- Closes the underside of a drone's motor and the end of its arm, so that hands and crops stay off the windings and screws.
- Datum: rotor axis and arm tube axis. The tube is 50 mm across.
- Above: the spinning motor bell, 138 mm across, whose lower edge is 47 mm up. It must never be touched.
- The motor's mount offers a flat foot 16 mm wide, 36 mm below the tube axis, with M3 threads at 13 mm inboard and outboard, 4.5 mm to one side of the tube axis. It also has two wings with their underside 30 mm up and an M3 thread 37 mm to each side.
- Inboard, a controller plate lies 29 mm up and begins 78 mm from the rotor axis. It is 46 mm wide there and 74 mm wide from 110 mm on, and carries a cover of the same plan. Below it, a clamp on the tube begins 113.5 mm from the rotor axis.
- The motor's fan needs air in and out. Rain and spray must drain. The front arms fall outward by 4.5°, and the rear ones rise outward by 8°.
- Crews push here to fold the arm, with up to 40 N.
- Required: 1,600 a year.

The shape is a thin bowl with a tail round the tube, and at 1,600 a year it is injection moulded. PA6-GF30 takes knocks and the motor's warmth. Walls are 2.5 mm and flare upward, so the bowl leaves the mould freely.

The rim is 157 mm wide and stands at least 6.9 mm clear of the bell; inboard it is cut away for the controller plate. The tail's room below it is 67 mm wide, and a flared wall over that room couldn't leave the mould, so the flared wall ends about 39 mm to each side. That alone would leave a cut about 78 mm wide, though the plate and its cover are only 46 mm wide there: on each side a gap of about 16 x 18.5 mm would let a finger reach the windings. Two upright cheeks therefore close the cut to 52 mm. They run from the rim down to the tail's sides, and thicken from 2 mm at the top to 3 mm at the foot, so that they leave the mould. Their edges stand 52 mm apart at the tube's axis and flare slightly upward: this clears the tube by 1 mm and leaves 3 mm on each side of the plate. The gap is widest at the cover's rounded corners, where it is under 7 mm, too narrow for a finger. With only the floor fixed, a push of 40 N would rock the bowl toward the bell. Two hollow posts therefore rise to the mount's wings, and their screws keep the floor from rocking. The posts don't touch the flanks, so only the flanks' own stiffness keeps the rim off the bell; that is still to be tried with 40 N on a first moulding. Two more screws go into the foot.

Air passes through a 28 x 10 mm window in each flank and ten slots of 24 x 5 mm in the floor, which also drain it, but not fully, since the arms slope. With the slots alone, water would stand about 4 mm deep at the floor's inboard end and in the tail on a rear arm, and 1.4 mm deep at the floor's outboard end on a front arm. Three 5 mm holes on the centre line therefore drain these low ends: through the floor 51 mm inboard and 51 mm outboard, and through the tail's floor 105 mm inboard. A 2 mm weep hole sits in the sunk field at the outer end; it lies across the mould's draw, so it is drilled afterwards. The tail's top ends 28.5 mm up, just under the controller plate. Short runners and skids stand below the floor, so the arm doesn't rest on the screw heads.

CAD program (build123d, mm):

```python
"""Motor guard."""

import math
from build123d import *

SIDES = (1, -1)
WALL = 2.5  # mouldings
MOUNT_TOP = 36
MOUNT_T = 6
CLAMP_FOOT = -36
GUARD_SCREWS, GUARD_POSTS = [(x, 4.5) for x in (-13, 13)], [(0, y) for y in (-37, 37)]
GUARD_FLOOR, GUARD_WAIST, GUARD_RIM, GUARD_TAIL, TAIL_TOP = -40, 20, 48, -112, 28.5
WEEP_D, WEEP_Z, RUNNER_X, RUNNER_Y = 2, -6, 30, 44.5  # a hole in the guard's sunk field, and a runner along each edge of its floor
VENT_W, VENT_FROM, VENT_TO, VENT_Y = 28, 9, 19, 73.2  # air windows in the guard's flanks; they lie just under its waist
ESC_W = 74
GUARD_CHEEK = [(-77.3, 25.8), (-73.8, 25.8), (-66.9, 42), (-70.4, 42)]  # plan of a cheek's foot, from the tube's side to the bowl's wall
GUARD_DRAINS, GUARD_DRAIN_D = (-105, -51, 51), 5  # holes at the low ends of the tail and the floor


def rad(degrees):
    return math.radians(degrees)


LOW = (Align.CENTER, Align.CENTER, Align.MIN)


def outline(corners):
    """A face through corners (x, y) or (x, y, radius)."""
    points, ends = [Vector(c[0], c[1]) for c in corners], []
    for k, (p, c) in enumerate(zip(points, corners)):
        r = c[2] if len(c) > 2 else 0
        a, b = (points[k - 1] - p).normalized(), (points[(k + 1) % len(points)] - p).normalized()
        half = rad(a.get_angle(b)) / 2
        ends.append((p + a * (r / math.tan(half)), p + (a + b).normalized() * (r / math.sin(half) - r), p + b * (r / math.tan(half))) if r else (p, None, p))
    edges = []
    for (start, middle, end), following in zip(ends, ends[1:] + ends[:1]):
        if middle is not None:
            edges.append(Edge.make_three_point_arc(start, middle, end))
        if (following[0] - end).length > 1e-6:
            edges.append(Edge.make_line(end, following[0]))
    face = Face(Wire(edges))
    return face if face.normal_at().Z > 0 else -face


def both(half):
    """Corners of the +x half, followed by their mirror images."""
    return [*half, *[(-c[0], *c[1:]) for c in reversed(half)]]


def oblong(x0, x1, y0, y1, r):
    return [(x0, y0, r), (x1, y0, r), (x1, y1, r), (x0, y1, r)]


def inset(corners, by):
    """The anticlockwise outline moved inward, with concentric corners."""
    points, moved = [Vector(c[0], c[1]) for c in corners], []
    for k, (p, c) in enumerate(zip(points, corners)):
        a, b = (p - points[k - 1]).normalized(), (points[(k + 1) % len(points)] - p).normalized()
        q = p + Vector(-a.Y - b.Y, a.X + b.X) * (by / (1 + a.dot(b)))
        moved.append((q.X, q.Y, max(c[2] - math.copysign(1, a.cross(b).Z) * by, 0.6) if len(c) > 2 and c[2] else 0))
    return moved


def stack(*levels):
    """A straight-sided solid through (z, corners) levels."""
    return Solid.make_loft([Pos(0, 0, z) * outline(corners).outer_wire() for z, corners in levels], ruled=True)


def drafted(corners, z0, z1, draft=1.5):
    """A solid with these corners at z0, narrowing toward z1."""
    return stack((z0, corners), (z1, inset(corners, abs(z1 - z0) * math.tan(rad(draft)))))


def turned(section):
    """A solid of revolution about z from (radius, z) corners."""
    return Solid.revolve(Plane.XZ * outline(section), 360, Axis.Z)


def bore(frame, d, depth):
    """A hole that starts at the frame's origin and runs along its -z."""
    return frame * Solid.make_cylinder(d / 2, depth, Plane.XY.offset(-depth))


def octagon(x, y, flat_x, flat_y, r):
    return both([(flat_x, -y, r), (x, -flat_y, r), (x, flat_y, r), (flat_x, y, r)])


def guard_body(wall=0):
    """The bowl under the motor with its tail round the tube; with a wall, the room inside."""
    over = bool(wall)
    bowl = stack((GUARD_FLOOR + wall, inset(octagon(56, 48, 40, 28, 10), 0.6 * wall)), (GUARD_FLOOR + 8 + 0.3 * wall, inset(octagon(63, 55, 41, 29, 12), 1.05 * wall)),
                 (GUARD_WAIST, inset(octagon(77, 77, 33, 33, 30), wall)), (GUARD_RIM + over, inset(octagon(78.5, 78.5, 34, 34, 35), wall)))
    tail = stack((-32 + wall, inset(oblong(GUARD_TAIL + 2, -40, -17, 17, 4), 0.5 * wall)), (-14 + 0.4 * wall, inset(oblong(GUARD_TAIL + 1.5, -40, -33, 33, 4), wall)),
                 (TAIL_TOP + over, inset(oblong(GUARD_TAIL, -40, -36, 36, 4), wall)))
    return bowl.fuse(tail)


def guard_notches():
    """Room for the controller's plate, and for the tube."""
    plate = drafted(oblong(-140, -55, -ESC_W / 2 - 3, ESC_W / 2 + 3, 3), GUARD_RIM + 5, TAIL_TOP, 3)
    tube = Solid.extrude(Plane.YZ.offset(GUARD_TAIL - 5) * outline([(-25.3, -25.5, 24), (25.3, -25.5, 24), (27.5, 40), (-27.5, 40)]), (10, 0, 0))
    return [plate, tube]


def guard_cheeks():
    """Upright walls that close the plate's cut on each side of the tube; they narrow upward, to leave the mould."""
    return [drafted([(x, side * y) for x, y in GUARD_CHEEK][::side], -24, GUARD_RIM + 2, 0.5) for side in SIDES]


def guard_label():
    """The sunk field on the bowl's outer face."""
    return stack((-24, oblong(65.3, 90, -24, 24, 1)), (8, oblong(72.9, 89, -23, 23, 1)))


def guard_vents(inside):
    """The windows in the bowl's flanks, from this distance outward."""
    return [Rot(0, 0, turn) * Pos(-VENT_W / 2, inside, VENT_FROM) * Solid.make_box(VENT_W, 15, VENT_TO - VENT_FROM) for turn in (0, 180)]


def guard_wells(wall=0):
    """Hollow posts that reach up to the mount's wings and keep the floor from rocking."""
    top = MOUNT_TOP - MOUNT_T - WALL * (not wall)
    return [Pos(x, y, 0) * turned([(0, GUARD_FLOOR + wall / 2), (4.3 + wall, GUARD_FLOOR + wall / 2), (3.4 + wall, top), (0, top)]) for x, y in GUARD_POSTS]


WEEP = Pos(69.6, 0, WEEP_Z) * Rot(0, 104, 0)


def guard_moulding():
    with BuildPart() as guard:
        add(guard_body())
        add([drafted(oblong(-RUNNER_X, RUNNER_X, side * RUNNER_Y - 1.2, side * RUNNER_Y + 1.2, 1), GUARD_FLOOR + 1, GUARD_FLOOR - 3, 3) for side in SIDES])
        add([drafted(oblong(x - 1.8, x + 1.8, y - 7, y + 7, 1.5), GUARD_FLOOR + 1, GUARD_FLOOR - 5, 5) for x in (-36, 46) for y in (-24, 24)])  # skids
        add(guard_body(WALL).fuse(*guard_notches()).cut(*guard_cheeks()), mode=Mode.SUBTRACT)  # the cheeks are left standing
        with Locations([(x, y, GUARD_FLOOR + 1) for x, y in GUARD_SCREWS]):
            Cone(4.4, 4, CLAMP_FOOT - GUARD_FLOOR - 1, align=LOW)
            Cylinder(1.7, 20, mode=Mode.SUBTRACT)
        add([guard_label(), *guard_vents(VENT_Y - 6)], mode=Mode.SUBTRACT)
        add(guard_wells(2))
        add(guard_wells() + [bore(Pos(x, y, MOUNT_TOP), 3.4, 10) for x, y in GUARD_POSTS], mode=Mode.SUBTRACT)
        with BuildSketch(Plane.XY.offset(GUARD_FLOOR)):
            with Locations([(x, y) for x in (-24, -14, 14, 24, 34) for y in (-25, 25)]):
                SlotOverall(24, 5, rotation=90)  # cooling air and rain leave here
        extrude(amount=WALL, mode=Mode.SUBTRACT)
        add([bore(Pos(x, 0, 0), GUARD_DRAIN_D, 1 - GUARD_FLOOR) for x in GUARD_DRAINS], mode=Mode.SUBTRACT)  # the arms slope, so the slots leave water here
    return guard.part


with BuildPart() as guard:
    add(guard_moulding())
    add(bore(WEEP, WEEP_D, 2 * WALL), mode=Mode.SUBTRACT)

result = guard.part
```
